This plate joins everything on a saw carriage that runs on a 45 degree rail. Datum: the centre of the guide block's front face; u runs up the slope, v across it and upward, y level and z upright.

- Guide block: M10 threads at u ±26, v ±36. Its ground side is at v = 45 and should set the plate's angle.
- Cylinder rod: M10 bolt at u −20, v 76.
- Saw shelf, on the front: three M8 at y −21, −41 and −61 and two 6 mm dowels at y −7 and −75, all at z −31.
- Buffer holder: on a level edge at z 53, with an M8 at y −25 and a 5 mm dowel at y −36.
- End stop: a 22 mm buffer meets the plate's edge at u −88, v −20, centred 7 in front of the block.

The worst load is 550 N toward −y with 308 N upward, 166 in front of the block; the stop can hit with 1700 N. 300 a year.

I make it 18 mm thick in 6061, milled from 30 mm plate. That thickness leaves 5 mm on each side of the M8 thread in the top edge. It also lets the shelf's screw heads sink 9 mm into the back, clear of the guide block, with 9 mm still under them.

The 550 N and 308 N add up to 607 N across the rail, which at 166 mm is 101 N·m. The block screws stand 72 mm apart across the rail, two on each side, so each sees about 0.7 kN from it, which is little for M10.

Their holes have 1 mm of clearance and can't set an angle. So a ledge on the back, 4 high and 42 long, lies against the block's ground side.

The outline follows its neighbours: a level top edge for the buffer holder, a slanted toe square to the rail for the stop, and an upper front corner that reaches out round the rod's bolt. The holes for the buffer holder are drilled into the edge in a jig.

The part in CadQuery (millimetres):

```python
"""Lower plate."""

import math
import cadquery as cq

SLOPE = 45
BEAM_WIDTH = 120
EDGE_BREAK = 0.8
THREAD = {3: (0.5, 2.5, 3.4), 5: (0.8, 4.2, 5.5), 6: (1, 5, 6.6), 8: (1.25, 6.8, 9), 10: (1.5, 8.5, 11)}
RUN_OUT = 3  # pitches drilled past a blind thread
DOWEL = 6
BLOCK_WIDTH = 90
BLOCK_HOLES = [(u, v) for u in (-26, 26) for v in (-36, 36)]
BAR_HEIGHT = 32
CYLINDER_V = (BEAM_WIDTH + BAR_HEIGHT) / 2
LOWER_EYE = (-20, CYLINDER_V)
PLATE_THICK, PLATE_ROUND = 18, 3
LOWER_PLATE_FRONT, LOWER_PLATE_TOP, LOWER_PLATE_BOTTOM = -84, 53, -88
LOWER_PLATE_HEAD, LOWER_PLATE_TOE, LOWER_PLATE_SIDE, LOWER_PLATE_LOBE = 42, -88, -50, 14  # u, u, v
LEDGE_HEIGHT, LEDGE_WIDTH, LEDGE_SPAN = 4, 6, (-30, 12)  # on the back, against the block's reference side
LOWER_SHELF_AT = (-13, -31)
SHELF_SCREWS = (-8, -28, -48)
SHELF_BORE = 15
SHELF_BORE_DEPTH = 9
SHELF_DOWELS = (6, -62)
HOLDER_SCREW, HOLDER_THREAD = -25, 18
HOLDER_DOWEL = -36
HOLDER_DOWEL_D = 5
HOLDER_DOWEL_DEPTH = 10
SIN, COS = math.sin(math.radians(SLOPE)), math.cos(math.radians(SLOPE))


def level(u, v):
    """y, z of a place given along and across the slope."""
    return u * COS - v * SIN, u * SIN + v * COS


def drill_depth(d, thread):
    return math.ceil(thread + RUN_OUT * THREAD[d][0])


def clearance(d):
    return THREAD[d][2]


def on_shelf_line(shelf_at, places):
    """y, z on the plate of the shelf's screws or dowels."""
    return [(shelf_at[0] + y, shelf_at[1]) for y in places]


def plate(corners):
    """The plate through corners (y, z, radius), its back at x = 0."""
    body = cq.Workplane("YZ").polyline([c[:2] for c in corners]).close().extrude(-PLATE_THICK)
    for y, z, radius in corners:
        corner = cq.selectors.NearestToPointSelector((-PLATE_THICK / 2, y, z))
        body = body.edges("|X").edges(corner).fillet(radius)
    return body.faces("|X").edges().chamfer(EDGE_BREAK)


def make_lower_plate():
    front, top, bottom, r = LOWER_PLATE_FRONT, LOWER_PLATE_TOP, LOWER_PLATE_BOTTOM, PLATE_ROUND
    corners = [(front, top, 1), (front, (LOWER_PLATE_TOE - front * COS) / SIN, r), ((LOWER_PLATE_TOE - bottom * SIN) / COS, bottom, r),
               ((bottom * COS - LOWER_PLATE_SIDE) / SIN, bottom, r), (*level(LOWER_PLATE_HEAD, LOWER_PLATE_SIDE), LOWER_PLATE_LOBE),
               ((LOWER_PLATE_HEAD - top * SIN) / COS, top, r)]
    ledge_corners = [level(u, BLOCK_WIDTH / 2 + v)
                     for u, v in zip(sorted(2 * LEDGE_SPAN), (0, LEDGE_WIDTH, LEDGE_WIDTH, 0))]
    ledge = (
        cq.Workplane("YZ")
        .polyline(ledge_corners).close()
        .extrude(LEDGE_HEIGHT)
        .faces(">X").edges().chamfer(EDGE_BREAK)
    )
    back = cq.Workplane("YZ")
    top_edge = cq.Workplane("XY", origin=(-PLATE_THICK / 2, 0, top))
    return (
        plate(corners)
        .union(ledge)
        .copyWorkplane(back)
        .pushPoints([level(u, v) for u, v in [*BLOCK_HOLES, LOWER_EYE]])
        .hole(clearance(10))
        .copyWorkplane(back)
        .pushPoints(on_shelf_line(LOWER_SHELF_AT, SHELF_SCREWS))
        .cboreHole(clearance(8), SHELF_BORE, SHELF_BORE_DEPTH)
        .copyWorkplane(back)
        .pushPoints(on_shelf_line(LOWER_SHELF_AT, SHELF_DOWELS))
        .hole(DOWEL)
        .copyWorkplane(top_edge)
        .pushPoints([(0, HOLDER_SCREW)])
        .cboreHole(THREAD[8][1], 8, HOLDER_THREAD, drill_depth(8, HOLDER_THREAD))
        .copyWorkplane(top_edge)
        .pushPoints([(0, HOLDER_DOWEL)])
        .hole(HOLDER_DOWEL_D, HOLDER_DOWEL_DEPTH + 1)
    )


result = make_lower_plate()
```
